This piece joins one arm of a six-rotor drone to its centre frame. The arm is a carbon tube, 40 mm outside and 38 mm inside, whose axis points straight out from the aircraft's centre. Two flat plates lie 24 mm above and below that axis, each with 4.5 mm holes at 128 and 164 mm from the centre, 22 mm to either side. Cables enter the tube from the centre, so its end must stay open, and the piece has from 119 to 176 mm from the centre to itself. Two rotors lift the arm with 57 N each, 693 mm out from the centre, and uneven thrust twists it with 23 N m. We need 300 a year, for use in rain.

The plates resist bending best as a pair, so the socket fills the whole 48 mm between them. At its middle the moment is about 62 N m, which gives 1.3 kN in each plate, or 325 N for each of four M4 screws. The 6 mm flanges hold one and a half diameters of thread.

I mill it from 6061-T6, because flanges and ring then come as one piece. The ring is 44 mm outside and bored to 40.3 mm, which leaves 0.15 mm of glue all round for a stock tube that strays in size. The tube goes in 49 mm and stops on a shoulder, whose 37 mm bore lets the cables by. A 5 mm cross pin backs up the glue against twist. Between the screws the flanges carry little, so they are cut away there to save weight. Fillets of 4.2 mm join ring and flanges.

The model, in build123d:

```python
"""Boom socket."""

from build123d import *

BOND = 0.3
LEAD_IN = 0.5
BOOM_D = 40
SOCKET_R, SOCKET_SHOULDER, SOCKET_PIN_R = (120, 172), 3, 150
SOCKET_W, SOCKET_FLANGE, SOCKET_RING_D, SOCKET_FILLET = 54, 6, 44, 4.2
SOCKET_SCREW_R, SOCKET_SCREW_Y = (128, 164), 22
SOCKET_BAY_L, SOCKET_BAY_Y, SOCKET_BAY_DEPTH, SOCKET_BAY_R = 24, 17, 10, 5.2  # the flanges are cut away between their screws
BOOM_START = SOCKET_R[0] + SOCKET_SHOULDER
FRAME_H = 48


def both_sides(points):
    """The points, then their mirror images across y = 0 on the way back."""
    return [*points, *((x, -y) for x, y in reversed(points))]


def outline(points, radius=0, plane=Plane.XY):
    with BuildSketch(plane) as sketch:
        Polygon(*points, align=None)
        if radius:
            fillet(sketch.vertices(), radius)
    return sketch.sketch


def half_section(profile, plane=Plane.XZ):
    """The section of a round piece from its profile, (diameter, place along the axis)."""
    return outline([(d / 2, z) for d, z in profile], plane=plane)


ALONG_X = Plane(origin=(0, 0, 0), x_dir=(0, 1, 0), z_dir=(0, 0, -1))  # for sections of pieces that are round about x
SOCKET_SCREWS = [(r, y) for r in SOCKET_SCREW_R for y in (SOCKET_SCREW_Y, -SOCKET_SCREW_Y)]


def socket_bays(side):
    with BuildSketch(Plane.XY.offset(side * FRAME_H / 2)) as bays:
        with Locations(*both_sides([(sum(SOCKET_SCREW_R) / 2, SOCKET_BAY_Y + SOCKET_BAY_L / 2)])):
            RectangleRounded(SOCKET_BAY_L, SOCKET_BAY_L, SOCKET_BAY_R)
    return bays.sketch


length, waist = SOCKET_R[1] - SOCKET_R[0], FRAME_H / 2 - SOCKET_FLANGE
with BuildPart() as socket:
    with BuildSketch(Plane.YZ.offset(SOCKET_R[0])) as section:
        Circle(SOCKET_RING_D / 2)
        with Locations((0, waist + SOCKET_FLANGE / 2), (0, -waist - SOCKET_FLANGE / 2)):
            Rectangle(SOCKET_W, SOCKET_FLANGE)
        fillet(section.vertices().filter_by(lambda corner: abs(corner.X) < SOCKET_W / 2 - 1), SOCKET_FILLET)
    extrude(amount=length)
    bore = [(BOOM_D - 3, SOCKET_R[0]), (BOOM_D - 3, BOOM_START), (BOOM_D + BOND, BOOM_START), (BOOM_D + BOND, SOCKET_R[1] - LEAD_IN), (BOOM_D + BOND + 1, SOCKET_R[1])]
    revolve(half_section([(0, SOCKET_R[0]), *bore, (0, SOCKET_R[1])], ALONG_X), Axis.X, mode=Mode.SUBTRACT)
    for side in (1, -1):
        with Locations(*((x, y, side * (waist + SOCKET_FLANGE / 2)) for x, y in SOCKET_SCREWS)):
            Cylinder(4 / 2, SOCKET_FLANGE + 4, mode=Mode.SUBTRACT)
        extrude(socket_bays(side), SOCKET_BAY_DEPTH, dir=(0, 0, -side), mode=Mode.SUBTRACT)
    with Locations((SOCKET_PIN_R, 0)):
        Hole(5 / 2)

result = socket.part
```
